This shell gives the vehicle its van face and covers the computer. Measure forward from the locker's front, sideways from the centre line and up from the ground.

Its rear edge presses a 3 mm foam strip on the locker to 2 mm. Its foot stands in the nose's opening: 612 wide at the locker, narrowing 8° a side, 318 forward, corners of radius 83. The roof's underside is at 1,232.

M4 nuts wait each side at 634 up, 120 forward, four round a 22 mm camera (70 × 72 apart), and in front at ±182, 1,190 up, on arms of 2 mm sheet that give up and down. Camera pods sit at 98 forward, 1,163 up. Two 4.2 mm screws, 40 apart on either side of its lead, hold each through the shell to the aluminium panel behind.

Two upright 160 × 320 displays, centred 133 out, show through windows, and a 248 × 140 × 60 computer must come out through one. Warm air must escape. The front also takes a 22 mm stop button and a 16 mm reset. Round each window, six 7.1 mm standoffs for the pane's frame pass through the shell. Glued trim is set by 5 mm pins: eight louvres that hood the vents, a rib, an emblem and two handles. The roof camera's lead comes in at the middle, 1,216 up. Sun and rain. 20 a year.

At 20 a year a shell of this size calls for vacuum forming, on one tool, from the front. The 8° that the nose's opening asks of the sides is also the draft that frees the shell from the tool. The sheet is ABS, blown to a bubble first so that it thins evenly to a 4 mm wall, then drilled, routed and painted.

The shell is 609 mm wide at the back and runs from 498 to 1,228 up, 4 mm short of the roof. At the foot it leaves 1 mm beside the opening's edge and 3 mm in front. The corners go from a radius of 85 at the foot to 30 above. The windscreen leans back 15°.

The windows are arched, 162 mm wide at the bottom, 192 near the top and 366 tall, so the computer passes end first. Eight slots, 7 mm wide, let cool air in below the windows, and warm air leaves over the top edge, through the 4 mm under the roof. The front screws have 5 mm holes for M4, and their arms give, so the plastic can move there as it warms.

At the pods the panel doesn't give. Their screws sit 529 mm above the side cameras', and over that height ABS that warms by 50 °C outgrows the aluminium by 529 × 50 × 0.000067 = 1.8 mm. Round 4.5 mm holes would leave under 0.6 mm, and the sides would bow. So the pods' four screws pass through upright slots, 4.5 × 9 mm, which leave a 4.2 mm screw (9 − 4.2) / 2 = 2.4 mm each way. The screws are only nipped up, so that the shell can slide between pod and panel. Its top edge, 594 mm above the side cameras, then rises by 2 mm and keeps 2 mm under the roof for the warm air.

CAD program (CadQuery, mm):

```python
"""Cab. Forward is -y: the locker's front lies at y = -385, the centre line at x = 0 and the ground at z = 0."""

import math
import cadquery as cq


def sin(a):
    return math.sin(math.radians(a))


def cos(a):
    return math.cos(math.radians(a))


def tan(a):
    return math.tan(math.radians(a))


def pair(x, y):
    """A place and its mirror image across the middle."""
    return [(x, y), (-x, y)]


def grid(x, y):
    return pair(x, y) + pair(x, -y)


CLEAR = {3: 3.4, 4: 4.5, 5: 5.5, 6: 6.6, 8: 8.5, 10: 10.5, 12: 12.5}  # clearance drills
SLIDING_HOLE = 5
CAB_WALL = 4
HALF = 315
FRONT = -385
STOP_HOLE = 22.3  # 22 mm push button
TRIM_PIN = 5
NOSE_Y = -724
SEAM = 2
CAB_HALF, CAB_TAPER, CAB_LOW, CAB_TOP, LEAN, SCREEN_FOOT = 305, 8, 498, 1228, 15, (-662, 775)
CAB_CORNERS = [(650, 62), (712, 41), (774, 32), *[(z, 30) for z in range(836, 1271, 62)]]  # height and corner radius
CAB_SKIRT = [(460, -700, 85), (498, -700, 85), (536, -700, 85), (574, -700, 83), (612, -699.5, 75)]  # height, front and corner radius
PANE_X = 133
PANE_LOW = 19
PANE_SHOULDER = 357
PANE_CROWN = 383
PANE_HALVES = (80, 95)
PANE_LEDGE = 1
PANE_SCREWS = [(0, 6), *pair(97, 112), *pair(106, 316), (0, 396)]
LOUVRES = [(-112, 204), (-86, 183), (-60, 158), (-34, 132)]
LOUVRE_IN = 66
LOUVRE_END = 13
RIB_PINS = [(0, 80), (0, 360)]
EMBLEM_PINS = [(0, -30), (0, -70)]
HANDLE_PINS = [(0, -20), (0, 55)]
FRONT_STOP, RESET_BUTTON, BROW_SCREWS = (0, 15), (208, -30), pair(182, 1190)
SIDE_CAMERA, SIDE_CAMERA_SCREWS, HANDLE_AT = (-505, 634), grid(35, 36), (-485, 797)
POD_AT = (-483, 1163)
POD_SCREWS = pair(20, 0)
POD_SLOT = 9  # length of the upright slots that let warm ABS grow past the pods' screws
BRIM_LOW = 1200


def facing(point, normal, across=(1, 0, 0)):
    """A place whose z axis is the normal."""
    return cq.Location(cq.Plane(origin=point, xDir=across, normal=normal))


def drill(body, d, depth, places, above=0.0):
    """Holes that go into the face under each place."""
    tool = cq.Solid.makeCylinder(d / 2, depth + above, cq.Vector(0, 0, -depth))
    return body.cut(cq.Workplane().newObject([tool.moved(at) for at in places]))


def half_width(y):
    return CAB_HALF + (y - FRONT) * tan(CAB_TAPER)


WINDSCREEN = facing((0, *SCREEN_FOOT), (0, -cos(LEAN), sin(LEAN)))  # x across, y up the slope
PANES = [WINDSCREEN * cq.Location((x, 0, 0)) for x in (PANE_X, -PANE_X)]
VENT_W, VENT_DROP = 7, 2
VENTS = [(side * (LOUVRE_IN + end) / 2, v - VENT_DROP, end - LOUVRE_IN - 2 * LOUVRE_END) for v, end in LOUVRES for side in (1, -1)]  # middle and length
LOUVRE_PINS = [at for v, end in LOUVRES for x in (LOUVRE_IN + LOUVRE_END / 2, end - LOUVRE_END / 2) for at in pair(x, v)]


def screen_y(z):
    return SCREEN_FOOT[0] + (z - SCREEN_FOOT[1]) * tan(LEAN)


def on_cab(side, y, z):
    """A place on the cab's side; its x axis is level."""
    normal = (side * cos(CAB_TAPER), -sin(CAB_TAPER), 0)
    return facing((side * half_width(y), y, z), normal, (sin(CAB_TAPER), side * cos(CAB_TAPER), 0))


def around(place, offsets):
    return [place * cq.Location((x, y, 0)) for x, y in offsets]


HANDLES = [on_cab(side, *HANDLE_AT) * cq.Location((0, 0, 0), (0, 0, 1), -90 * side) for side in (1, -1)]
CAB_SIDE_HOLES = [(d, [hole for side in (1, -1) for hole in around(on_cab(side, *at), offsets)]) for d, at, offsets in
                  [(CLEAR[4], SIDE_CAMERA, SIDE_CAMERA_SCREWS), (STOP_HOLE, SIDE_CAMERA, [(0, 0)]), (10, POD_AT, [(0, 0)])]]
POD_SLOTS = [hole for side in (1, -1) for hole in around(on_cab(side, *POD_AT), POD_SCREWS)]
BROW_HOLES = [facing((x, screen_y(z), z), (0, -cos(LEAN), sin(LEAN))) for x, z in BROW_SCREWS]
CAB_HOLES = CAB_SIDE_HOLES + [(SLIDING_HOLE, BROW_HOLES), (7.5, around(PANES[0], PANE_SCREWS) + around(PANES[1], PANE_SCREWS)), (STOP_HOLE, around(WINDSCREEN, [FRONT_STOP])),
                              (CLEAR[TRIM_PIN], around(WINDSCREEN, LOUVRE_PINS + RIB_PINS + EMBLEM_PINS) + around(HANDLES[0], HANDLE_PINS) + around(HANDLES[1], HANDLE_PINS)),
                              (16.3, around(WINDSCREEN, [RESET_BUTTON])), (8, [facing((0, screen_y(BRIM_LOW + 16), BRIM_LOW + 16), (0, -cos(LEAN), sin(LEAN)))])]


def pane_shape(grow):
    """The arched window, grown all round."""
    low, (foot, head) = PANE_LOW - grow, (half + grow for half in PANE_HALVES)
    shoulder = PANE_SHOULDER + grow / 2
    return (
        cq.Sketch()
        .segment((-head, shoulder), (-foot, low))
        .segment((-foot, low), (foot, low))
        .segment((foot, low), (head, shoulder))
        .arc((head, shoulder), (0, PANE_CROWN + grow), (-head, shoulder))
        .assemble()
        .vertices()
        .fillet(5 + grow / 2)
    )


def cab_windows():
    """The openings for the panes and the vents under the louvres, on the windscreen."""
    pane = pane_shape(PANE_LEDGE)
    vents = cq.Sketch()
    for x, v, length in VENTS:
        vents = vents.push([(x, v)]).slot(length - VENT_W, VENT_W).reset()
    faces = [face for at in PANES for face in pane.moved(at)]
    return faces + [face for face in vents.moved(WINDSCREEN)]


def cab_form(inset, back):
    """The cab's outer form, less inset all round; it runs on above and below the trimmed edges."""
    def section(z, front, r, lean):
        y = front + inset / cos(lean)
        x_front, x_back = (half_width(at) - inset / cos(CAB_TAPER) for at in (y, back))
        corners = [(x_front, y), (x_back, back), (-x_back, back), (-x_front, y)]
        wire = cq.Wire.makePolygon([cq.Vector(*corner, z) for corner in corners], close=True)
        return wire.fillet2D(r - inset, [v for v in wire.Vertices() if v.Center().y < back - 1])

    upper = [section(z, screen_y(z), r, LEAN) for z, r in CAB_CORNERS]
    skirt = [section(*row, 0) for row in CAB_SKIRT]
    return cq.Workplane(obj=cq.Solid.makeLoft(upper)).union(
        cq.Workplane(obj=cq.Solid.makeLoft([*skirt, upper[0]]))
    )


cab = cab_form(0, FRONT - SEAM).cut(cab_form(CAB_WALL, FRONT + 15))
cab = cab.intersect(
    cq.Workplane()
    .box(4 * HALF, FRONT - NOSE_Y, CAB_TOP - CAB_LOW, centered=(True, False, False))
    .translate((0, NOSE_Y, CAB_LOW))
)

reach = 2 * CAB_WALL + 2
windows = [
    cq.Solid.extrudeLinear(face.moved(cq.Location((0, reach, 0))), cq.Vector(0, -2 * reach, 0))
    for face in cab_windows()
]
cab = cab.cut(cq.Workplane().newObject(windows))

for d, places in CAB_HOLES:
    cab = drill(cab, d, CAB_WALL + 2, places, above=1)

for at in POD_SLOTS:
    cab = cab.cut(cq.Workplane(cq.Plane(at)).slot2D(POD_SLOT, CLEAR[4], 90).extrude(CAB_WALL + 2, both=True))

result = cab
```
